This slide carries two 78 mm rollers under a journal of 10 to 90 mm, loaded with 245 N, sets them from 10 mm below to 36 mm above a reference height, and passes forces under 1 N into two ears of the support. At reference, with heights from the ways and widths from the middle, the ears (16 mm thick, ±98 to 158 mm) rise with 8 mm root radii from a crossbar at 333 mm to 468 mm, where an arch swings in their plane; M8 clamp bolts sit at ±128 mm, 404 mm up, a 16 mm jack screw pushes at 380 mm, and 15 mm roller pins with M10 × 1 ends sit at ±41 mm, 433 mm up. An M8 stop bar (30 mm aside, 380 mm up) and, at whichever end faces the operator, a scale (165 mm out, 392 and 432 mm up) fit on too; 200 a year.

The measured force must pass into the ears through a firm joint, so a 16 mm plate of C45 clamps flat on the ears' faces. A pad 10 mm thick reaches between the ears with 0.05 mm of play on each side and keeps the rollers level while the jack lifts. Its lower corners are rounded to 9 mm, to clear the ears' roots when it rests on the crossbar at the lowest setting.

Raised fully, the wings stand beside the arch. Rebates 3 mm deep in their upper inner face let it swing, and leave the clamping to the ears alone.

A 10 mm journal hangs down to 444 mm, below the plate's top edge at 447 mm. A V-notch, about 17 mm deep to its rounded bottom, gives it about 10.5 mm of room. A lower notch, 24 mm wide, takes the jack screw.

Each roller pin has a 15 mm pilot bore, 5 mm deep, ahead of its thread. Scale holes at both ends let one piece serve either support. Outline, seats and holes are milled in one set-up, which keeps the roller axes true to the guide.

The model, in FreeCAD:

```python
"""Carrier."""

import math

import FreeCAD as App
import Part
from FreeCAD import Vector

SIDES = (-1, 1)
BAR_TOP = 333
EAR_T, EAR_IN, EAR_OUT, EAR_TOP, EAR_ROOT = 16, 98, 158, 468, 8
CLAMP_Y = 128
CLAMP_H = 404
LIFT_RANGE = (-10, 36)
CARRIER_T, CARRIER_Y, CARRIER_TOP, WING_LOW, PAD_TOP, PAD_T = 16, 170, 447, 380, 368, 10
CARRIER_LOW, CARRIER_FACE = BAR_TOP - LIFT_RANGE[0], EAR_T + CARRIER_T
REBATE, REBATE_LAND = 3, 436  # room of the raised carrier round the arch and its lugs; top of the scale block's seat
REBATE_IN, REBATE_OUT, REBATE_LOW = EAR_IN - REBATE, EAR_OUT + REBATE, EAR_TOP - LIFT_RANGE[1] - REBATE
SCALE_BLOCK, SCALE_H, SCALE_SCREWS = (EAR_T, 10, 64), 412, 40  # on the carrier's front end
SCALE_Y = CARRIER_Y - SCALE_BLOCK[1] / 2
JACK_D = 16
JACK_TOP = 380
ROLLER_Y = 41
ROLLER_H = 433
JOURNAL_NOTCH, JOURNAL_NOTCH_R = 20, 8
B6002 = (15, 32, 9, 20.4)
ROLLER_PILOT = 4
SWIVEL_APART = 30
STOP_Y = -SWIVEL_APART
STOP_H = 380
X = Vector(1, 0, 0)


def outline(corners, x):
    """Face at x through corners (y, z) or (y, z, radius)."""
    points = [Vector(x, c[0], c[1]) for c in corners]
    arcs, ends = [], []
    for i, corner in enumerate(corners):
        p = points[i]
        if len(corner) < 3:
            arcs.append(None)
            ends.append((p, p))
            continue
        radius = corner[2]
        u = (points[i - 1] - p).normalize()
        v = (points[(i + 1) % len(points)] - p).normalize()
        half = u.getAngle(v) / 2
        reach = radius / math.tan(half)
        start, end = p + u * reach, p + v * reach
        middle = p + (u + v).normalize() * (radius / math.sin(half) - radius)
        arcs.append(Part.Arc(start, middle, end).toShape())
        ends.append((start, end))
    edges = []
    for i, arc in enumerate(arcs):
        if arc:
            edges.append(arc)
        edges.append(Part.LineSegment(ends[i][1], ends[(i + 1) % len(ends)][0]).toShape())
    return Part.Face(Part.Wire(edges))


def both(half):
    """Corners of a symmetric outline from its right half."""
    return [*half, *[(-c[0], *c[1:]) for c in half[::-1] if c[0]]]


def prism(corners, start, end):
    """Extrudes corners (y, z) along x."""
    return outline(corners, start).extrude(X * (end - start))


def window(centre, size):
    return [(centre[0] + i * size[0] / 2, centre[1] + j * size[1] / 2) for i, j in ((-1, -1), (1, -1), (1, 1), (-1, 1))]


def holes(places, along, d, depth):
    return [Part.makeCylinder(d / 2, depth, Vector(*p), along) for p in places]


def make_carrier():
    """Lies on the ears' outer faces, and its pad is guided between them. The jack screw bears in its lower notch; the upper one clears thin journals.
    Its wings are rebated where they rise past the arch, so that they clamp on the ears alone and the arch swings free."""
    guide, notch = EAR_IN - 0.05, JACK_D / 2 + 4
    carrier = prism(both([(notch, JACK_TOP, 5.5), (notch, CARRIER_LOW, 1), (guide, CARRIER_LOW, EAR_ROOT + 1), (guide, WING_LOW, 6), (CARRIER_Y, WING_LOW, 2),
                          (CARRIER_Y, CARRIER_TOP, 2), (JOURNAL_NOTCH, CARRIER_TOP, 2), (0, CARRIER_TOP - JOURNAL_NOTCH, JOURNAL_NOTCH_R)]), EAR_T - PAD_T, CARRIER_FACE)
    carrier = carrier.cut(Part.makeBox(EAR_T, 2 * CARRIER_Y, CARRIER_TOP - PAD_TOP, Vector(0, -CARRIER_Y, PAD_TOP)))
    rebate = [(REBATE_IN, CARRIER_TOP), (REBATE_IN, REBATE_LOW, 5.5), (REBATE_OUT, REBATE_LOW, 5.5), (REBATE_OUT, REBATE_LAND, 1), (CARRIER_Y, REBATE_LAND), (CARRIER_Y, CARRIER_TOP)]
    for s in SIDES:
        carrier = carrier.cut(prism([(s * y, *rest) for y, *rest in rebate], EAR_T, EAR_T + REBATE))
    rollers = [(EAR_T, s * ROLLER_Y, ROLLER_H) for s in SIDES]
    drills = holes(rollers, X, 10, CARRIER_T)
    drills += holes(rollers, X, B6002[0], ROLLER_PILOT + 1)
    drills += holes([(EAR_T, s * CLAMP_Y, CLAMP_H) for s in SIDES], X, 8.5, CARRIER_T)
    drills += holes([(EAR_T, STOP_Y, STOP_H)], X, 8, CARRIER_T)
    drills += holes([(EAR_T, *p) for p in window((0, SCALE_H), (2 * SCALE_Y, SCALE_SCREWS))], X, 4.5, CARRIER_T)  # the scale goes on the end that faces the operator
    for drill in drills:
        carrier = carrier.cut(drill)
    return carrier.removeSplitter()


result = make_carrier()
Part.show(result)
```
